This part joins a drone's motor, arm and leg, and cools the speed controller. Datum: rotor axis and arm axis; inboard is negative.

- Arm: 20 mm carbon tube ending at -42. An M2.5 screw enters its thread from below at -67.5, head seat 11.25 below the axis.
- Clamp's upper half: 32 mm wide, four M2.5 screws at -48 and -64, 13 either side.
- Motor: 54 mm base, face 2 above the axis, four M3 threads on a 25 mm circle. An 8 mm shaft collar reaches 2.05 below the face. Three 2.3 mm wires come down at +19.
- Controller: 28 x 28 x 9, 40 A, two M2.5 lugs 36 apart across.
- Leg plate: 13 below the axis, four M2.5 screws at ±10 along, ±20 across.

Loads: 31 N thrust, 70 N landing, 30 N sideways 265 below the axis. 240 a year, used outdoors.

Heat and landing loads both call for metal, so I mill it from 6061 in two setups and anodise it.

A 59 mm disc carries the motor on a 3 mm deck. The controller is screwed under the deck, in a 55 mm pocket, and gives its heat to it. Four pads in the pocket take the leg plate's screws, so a landing goes straight into the metal. The deck has a 9 mm hole for the shaft collar and a chamfered 8 mm one for the wires.

The 32 mm neck is the lower half of the tube's clamp. A 0.3 mm gap to the joint plane makes sure that the screws grip the tube. A sideways knock twists it with 30 x 265 = 8 N m. At a friction of 0.2 that needs about 500 N from each screw.

Where the wires pass from tube to pocket, two 4 mm side walls remain. A knock along the arm gives 30 N x 265 mm / 215 mm³ = 37 MPa there, more than a landing does.

The model, in build123d:

```python
"""Motor mount."""

import math
from build123d import *

TAP_DRILL = {2.5: 2.05, 3: 2.5, 4: 3.3, 5: 4.2}
CLEAR = {2.2: 2.6, 2.5: 2.9, 3: 3.4, 4: 4.5, 5: 5.5}
RUN_OUT = 1.5                   # drilled depth under a blind thread
SINK_D = 6.8                    # ISO 10642 M3 head
LEAD_IN = 0.5
ARM_D = 20
LINER_HOLE = 25.5
CLOCK_SEAT = 11.25
POD_D, MOUNT_BOTTOM, MOUNT_TOP, DECK_Z, POD_SHOULDER, SHOULDER_RUN_OUT = 59, -13, 2, -1, 3, 1
NECK_W, NECK_END, NECK_BLEND, NECK_CORNER, CLAMP_GAP = 32, -75, 7, 2, 0.3
TUBE_END = -42
CLOCK_X = TUBE_END - LINER_HOLE
NECK_RELIEF, NECK_RELIEF_X = (28, 27), -58.5
CLAMP_HOLES = [(x, y) for x in (-64, -48) for y in (-13, 13)]
POCKET_D, POCKET_CORNER, WAY_W, WAY_END, WAY_ROOF = 55, 3.2, 24, -40, -2.5
COVER_HOLES = [(x, y) for x in (-10, 10) for y in (-20, 20)]
COVER_PAD_D, MOUNT_THREAD = 7, 8
ESC_HOLES = [(0, -18), (0, 18)]
PHASE_X, PHASE_D, SHAFT_HOLE, SINK_BELOW = 19, 8, 9, 0.2
MOTOR_CIRCLE = 25
MOTOR_HOLES = [(MOTOR_CIRCLE / 2 * math.cos(math.radians(a)), MOTOR_CIRCLE / 2 * math.sin(math.radians(a))) for a in range(45, 360, 90)]
ON_BASE = (Align.CENTER, Align.CENTER, Align.MIN)


def post(d, z0, z1, mode=Mode.ADD):
    """A round post or hole along z, at each of the current locations."""
    with Locations((0, 0, min(z0, z1))):
        Cylinder(d / 2, abs(z1 - z0), align=ON_BASE, mode=mode)


def bore(d, z0, z1):
    post(d, z0, z1, Mode.SUBTRACT)


def tapped(d, mouth, depth):
    """A blind thread from the face at z = mouth; a negative depth goes down."""
    bore(d, mouth, mouth + depth)
    bore(TAP_DRILL[d], mouth, mouth + depth + math.copysign(RUN_OUT, depth))


def mount_outline():
    with BuildSketch() as plan:
        Circle(POD_D / 2)
        Rectangle(-NECK_END, NECK_W, align=(Align.MAX, Align.CENTER))
        fillet([v for v in plan.vertices() if NECK_END < v.X < 0 and abs(v.Y) > 1], NECK_BLEND)
        fillet(plan.vertices().group_by(Axis.X)[0], NECK_CORNER)
    return plan.sketch


def mount_pocket():
    """Room for the speed controller, between four screw pads."""
    with BuildSketch() as plan:
        Circle(POCKET_D / 2)
        with Locations(*[Pos(x, y) * Rot(0, 0, math.degrees(math.atan2(y, x))) * Pos(5, 0) for x, y in COVER_HOLES]):
            SlotCenterToCenter(10, COVER_PAD_D, mode=Mode.SUBTRACT)
        fillet([v for v in plan.vertices() if abs(v.Y) > 1 and math.hypot(v.X, v.Y) > POCKET_D / 2 - 0.01], POCKET_CORNER)
    return plan.sketch


def mount_way():
    """The wire way from the tube to the pocket."""
    with BuildSketch() as plan:
        with Locations((WAY_END / 2, 0)):
            RectangleRounded(-WAY_END, WAY_W, POCKET_CORNER)
    return plan.sketch


def tube_channel():
    """The seat of the arm tube, which stops in its round end."""
    with BuildSketch() as section:
        with BuildLine():
            Polyline((TUBE_END + ARM_D / 2, 0), (NECK_END - 1, 0), (NECK_END - 1, ARM_D / 2), (TUBE_END, ARM_D / 2))
            RadiusArc((TUBE_END, ARM_D / 2), (TUBE_END + ARM_D / 2, 0), ARM_D / 2)
        make_face()
    revolve(section.sketch, Axis.X, mode=Mode.SUBTRACT)


with BuildPart() as p:
    extrude(Pos(0, 0, MOUNT_BOTTOM) * mount_outline(), -CLAMP_GAP - MOUNT_BOTTOM, dir=(0, 0, 1))
    post(POD_D, -CLAMP_GAP, MOUNT_TOP)
    with BuildSketch(Plane.XZ) as shoulder:
        with Locations(((POD_D + SHOULDER_RUN_OUT) / 2, MOUNT_TOP - POD_SHOULDER)):
            Rectangle(2 * POD_SHOULDER + SHOULDER_RUN_OUT, POD_SHOULDER + 1, align=(Align.CENTER, Align.MIN))
            with GridLocations(2 * POD_SHOULDER + SHOULDER_RUN_OUT, 0, 2, 1):
                Circle(POD_SHOULDER, mode=Mode.SUBTRACT)
    revolve(shoulder.sketch, Axis.Z, mode=Mode.SUBTRACT)
    extrude(Pos(0, 0, MOUNT_BOTTOM) * mount_pocket(), DECK_Z - MOUNT_BOTTOM, dir=(0, 0, 1), mode=Mode.SUBTRACT)
    extrude(Pos(0, 0, MOUNT_BOTTOM) * mount_way(), WAY_ROOF - MOUNT_BOTTOM, dir=(0, 0, 1), mode=Mode.SUBTRACT)
    tube_channel()
    bore(SHAFT_HOLE, DECK_Z, MOUNT_TOP)
    with Locations((PHASE_X, 0)):
        bore(PHASE_D, DECK_Z, MOUNT_TOP)
    chamfer([edge for edge in p.edges().filter_by(GeomType.CIRCLE) if math.isclose(edge.radius, PHASE_D / 2)], LEAD_IN)
    with BuildSketch(Plane.XY.offset(MOUNT_BOTTOM)):
        with Locations((NECK_RELIEF_X, 0)):
            RectangleRounded(*NECK_RELIEF, POCKET_CORNER)
    extrude(amount=-CLOCK_SEAT - MOUNT_BOTTOM, mode=Mode.SUBTRACT)
    with Locations((CLOCK_X, 0)):
        bore(CLEAR[2.5], MOUNT_BOTTOM, 0)
    with Locations(*[Location((x, y, DECK_Z), (180, 0, 0)) for x, y in MOTOR_HOLES]):
        CounterSinkHole(CLEAR[3] / 2, SINK_D / 2 + SINK_BELOW, MOUNT_TOP - DECK_Z, 90)
    with Locations(*ESC_HOLES):
        bore(2.5, DECK_Z, MOUNT_TOP)
    with Locations(*COVER_HOLES):
        tapped(2.5, MOUNT_BOTTOM, MOUNT_THREAD)
    with Locations(*CLAMP_HOLES):
        tapped(2.5, -CLAMP_GAP, -MOUNT_THREAD)

result = p.part
```
